Design the filler neck for a 5 litre spray tank on a drone. The tank is blown HDPE, with a flat seat on its nose that leans forward 45° and a 42 mm hole cut in it.

Take the centre of that seat as datum. With 5 litres in, the liquid can stand 18 mm above it, measured upright, and it must not run out while the cap is off. Users pour from a jug or a hose.

The cap is a bought one: 44 mm thread with 3 mm pitch, needing 16 mm of thread, and it comes 13 mm down from the rim. Its flat seal measures 32 mm inside and 43 mm outside and lies on the rim.

The joint to the tank has to stay tight against crop chemicals and stand a cap tightened by hand. We build 1,500 tanks a year.

The joint must be liquid-tight on a polyethylene tank, so the neck is HDPE and is spin welded on. A 47 mm flange gives the weld its face, and a short 41.7 mm spigot centres the neck in the 42 mm hole.

The lean sets the length. At 46 mm the rim's centre is 46 x cos 45° = 32.5 mm above the seat's centre. The low side of the bore is 13 mm lower, so it ends 19 mm up, just over the 18 mm of a full tank. A visibly shorter neck would spill.

The bore is 38 mm at the tank and narrows slightly toward the rim for draft, which leaves a wide way for pouring.

The body is moulded as a plain sleeve, and the thread is chased on a lathe. At 1,500 a year that avoids an unscrewing mould or a parting line across the thread.

CAD program (CadQuery, mm):

```python
"""Filler neck. The origin is the centre of the tank's seat; z runs along the neck, which leans 45° from upright on the tank."""

from math import radians, tan
import cadquery as cq

RIB_DRAFT = 0.6
FILLER_D = 44
FILLER_L = 46
FILLER_BORE = 38
FILLER_FLANGE = 47
FILLER_TURNED = 21
FILLER_LEAD = 1
FILLER_HOLE = 42


def slope(angle):
    return tan(radians(angle))


def turned(points):
    """An outline of radii and heights, revolved about z."""
    return cq.Workplane("XZ").polyline(points).close().revolve(360, (0, 0, 0), (0, 1, 0))


def make_filler_neck(threaded=True):
    r = FILLER_D / 2
    bore = FILLER_BORE / 2
    outer = (FILLER_D + 1.5) / 2
    spigot = (FILLER_HOLE - 0.3) / 2  # centres it in the tank's hole for spin welding
    neck = turned([
        (bore, -2.5),
        (spigot - 2.5 * slope(5), -2.5),
        (spigot, 0),
        (FILLER_FLANGE / 2, 0),
        (FILLER_FLANGE / 2, 2.8),
        (outer - 2.8 * slope(RIB_DRAFT), 2.8),
        (outer - FILLER_L * slope(RIB_DRAFT), FILLER_L),
        (bore - (FILLER_L + 2.5) * slope(RIB_DRAFT), FILLER_L),
    ])
    if threaded:
        neck = neck.cut(turned([(r - FILLER_LEAD, FILLER_L), (r, FILLER_L - FILLER_LEAD), (r, FILLER_L - FILLER_TURNED), (r + 2, FILLER_L - FILLER_TURNED - 2), (r + 2, FILLER_L)]))
    return neck


result = make_filler_neck()
```
